- Fixed piston rod and guide of a 181 kg saw head that rises 220 mm. 400 a year.
- Datum: vise table, on the column's axis. All in mm.
- Socket: bore 59.96, z 0 to 114.5. Below it the table is 23 thick, with a 50 hole.
- A lip seal runs from z 158, a liner, bore 60.06, from z 187 to the piston. They go on from the top.
- Piston: underside at z 467, M30 x 1.5, 32 long, with a 7 mm lock nut.
- Oil, 20 bar and 7 l/min, enters from below by a G1/4 nipple with 9 mm of thread. A G1/4 burst valve, 8 mm of thread and a 9.5 tail, sits 12 mm inside the same port.
- Loads: 6.6 kN down; the head's weight, up to 180 off the axis; 1,200 N sideways, 221 below the liner's middle.
- Coolant and chips fall on it.

Oil has to reach the top, so the column is turned from bar and drilled through. C45 can be induction hardened where the liner runs; it is then ground and hard chromed against grit and coolant.

- In the 11 mm bore, 7 l/min of oil moves at 116,700 / 95 mm² = 1.2 m/s; the burst valve's tail fits inside.
- If it alone kept the head level, it would see 1,780 N x 180 mm / 21,200 mm³ = 15 MPa. The band's pull gives less.
- Its foot stands on the table round the 50 mm hole: 6,600 N / 679 mm² = 10 MPa.
- A 28 mm tail passes through that hole and ends at z -35, so a spanner can reach the nipple. Its thread is 22 mm deep, enough for nipple and valve.
- The top edge tapers to 58 mm over 3 mm, so that the seal slides on uncut.
- The M30 end is 40 mm long, for piston and nut.

The model, in CadQuery:

```python
"""Main column."""

import cadquery as cq

G1_4 = 13.16
PITCH = {G1_4: 1.337}
FINE = 1.5
DRILL_POINT = 0.3  # diameters
TABLE_Z = 587
MAIN_D = 60
COLUMN_THREAD = 30
COLUMN_STUD = 40
COLUMN_TAIL = 35
COLUMN_BORE = 11
COLUMN_PORT = 22
LIFT_UP = 92
BARREL_Z0 = 882
LIFT_BUSH_L = 20
LIFT_LINER_L = 60
LIFT_PISTON_Z = BARREL_Z0 + LIFT_BUSH_L + LIFT_LINER_L + LIFT_UP


def turned(profile):
    """An outline in (radius, z), revolved about z."""
    return profile.close().revolve(360, (0, 0, 0), (0, 1, 0))


def drilled(d, z, depth):
    """A blind hole up from z that ends in the drill's point."""
    return turned(
        cq.Workplane("XZ").polyline([(0, z), (d / 2, z), (d / 2, z + depth), (0, z + depth + DRILL_POINT * d)])
    )


def tap_drill(d):
    return round(d - PITCH[d] + 0.001, 1)


def stud(d, pitch, shoulder, tip):
    """Outline of a threaded end from its shoulder: relief, thread and chamfer."""
    root = d / 2 - 0.8 * pitch
    return [(root, shoulder), (root, shoulder + 2 * pitch), (d / 2, shoulder + 2 * pitch), (d / 2, tip - 0.8 * pitch), (root, tip)]


top, r = LIFT_PISTON_Z - TABLE_Z, MAIN_D / 2
part = turned(
    cq.Workplane("XZ")
    .moveTo(0, -COLUMN_TAIL)
    .lineTo(13, -COLUMN_TAIL)
    .lineTo(14, 1 - COLUMN_TAIL)
    .lineTo(14, -2)
    .tangentArcPoint((16, 0), relative=False)
    .polyline(
        [(r - 1, 0), (r, 3), (r, top - 3), (r - 1, top),
         *stud(COLUMN_THREAD, FINE, top, top + COLUMN_STUD), (0, top + COLUMN_STUD)],
        includeCurrent=True,
    )
)
part = part.cut(
    cq.Workplane("XY", origin=(0, 0, -COLUMN_TAIL))
    .circle(COLUMN_BORE / 2)
    .extrude(COLUMN_TAIL + top + COLUMN_STUD)
)

# Blind thread, drilled three pitches deeper.
part = part.cut(
    cq.Workplane("XY", origin=(0, 0, -COLUMN_TAIL)).circle(G1_4 / 2).extrude(COLUMN_PORT)
)
part = part.cut(drilled(tap_drill(G1_4), -COLUMN_TAIL, COLUMN_PORT + round(3 * PITCH[G1_4], 1)))

result = part
```
